A motor with its gearbox stands upright, shaft down, at the foot of a crane that handles wet mortar. It needs a cover against splashes and knocks, which also shields the joint between motor and gearbox.

Sizes are from the centre of the motor's upper end:
- The motor is 57 mm square and 84 long; the gearbox below is 57 square at its top, with corners of 5 mm radius.
- Two M3 threads, 7 deep, lie 36 mm apart across the end.
- A socket, 22 wide and 16 high, is centred 16 mm down on one side, parallel to the line of the threads. Its plug stays accessible.
- From 86 mm down, a hood stands 34.3 mm from the axis on a neighbouring side. The motor may shift 1.5 mm towards it when its belt is slackened.
- The case may reach 80 °C.
- 20 a year.

At 20 a year a mould wouldn't pay, and a folded box would leave open seams. I print the cover in nylon powder. PA12 stands the 80 °C, and the hollow needs no draft.

The inside is 58 mm square, 0.5 mm clear of the motor all round, so it slips on from above. It reaches 99 mm down, past the motor's 84, and so laps 15 mm over the gearbox and shields the joint.

The hood sets the wall. The body is 2 mm thick, and a 26 mm high collar stiffens the mouth to 2.75 mm. That makes the collar 63.5 mm square. With the motor shifted 1.5 mm it comes to 31.75 + 1.5 = 33.25 mm, still 1 mm short of the hood.

The lid is 3 mm thick, with two 3.4 mm holes for the M3 screws. A window of 24 × 18 mm leaves 1 mm round the plug.

CAD program (build123d, mm):

```python
"""Slew motor cover."""

from build123d import *

UP = (0, 0, 1)
BOTH = (-1, 1)
ON_BASE = (Align.CENTER, Align.CENTER, Align.MIN)
CUT = Mode.SUBTRACT
CLEAR = {3: 3.4, 4: 4.5, 5: 5.5, 6: 6.6, 8: 9, 10: 11, 12: 13.5, 14: 15.5}
NEMA = 57
MOTOR_PLUG = (22, 16, 4)
PLUG_BELOW = 16
SLEW_MOTOR = (72, 84)
COVER_SCREW_PITCH = 36


def aim(point, way):
    return Plane(origin=point, z_dir=way).location


def rounds(d, points, way, length, mode=Mode.ADD):
    with Locations(*[aim(p, way) for p in points]):
        Cylinder(d / 2, length, align=ON_BASE, mode=mode)


def holes(d, points, way, depth):
    rounds(d, points, way, depth, CUT)


def pad(w, h, radius, at=(0, 0, 0)):
    with BuildSketch(Plane(origin=at), mode=Mode.PRIVATE) as shape:
        RectangleRounded(w, h, radius)
    return shape.sketch


long = SLEW_MOTOR[1] + 18

with BuildPart() as cover:
    for side, high in ((NEMA + 5, long), (NEMA + 6.5, 26)):  # the body, and the collar at its mouth
        with BuildSketch(Plane.XY.offset(3 - long)) as section:
            Rectangle(side, side)
            chamfer(section.vertices(), 4)
        extrude(amount=high)
    chamfer(cover.edges().group_by(Axis.Z)[-1], 2)
    extrude(pad(NEMA + 1, NEMA + 1, 5), -long, mode=CUT)
    holes(CLEAR[3], [(i * COVER_SCREW_PITCH / 2, 0, 0) for i in BOTH], UP, 3)
    with Locations((0, -NEMA / 2, -PLUG_BELOW)):
        Box(MOTOR_PLUG[0] + 2, 12, MOTOR_PLUG[1] + 2, mode=CUT)  # for the plug

result = cover.part
```
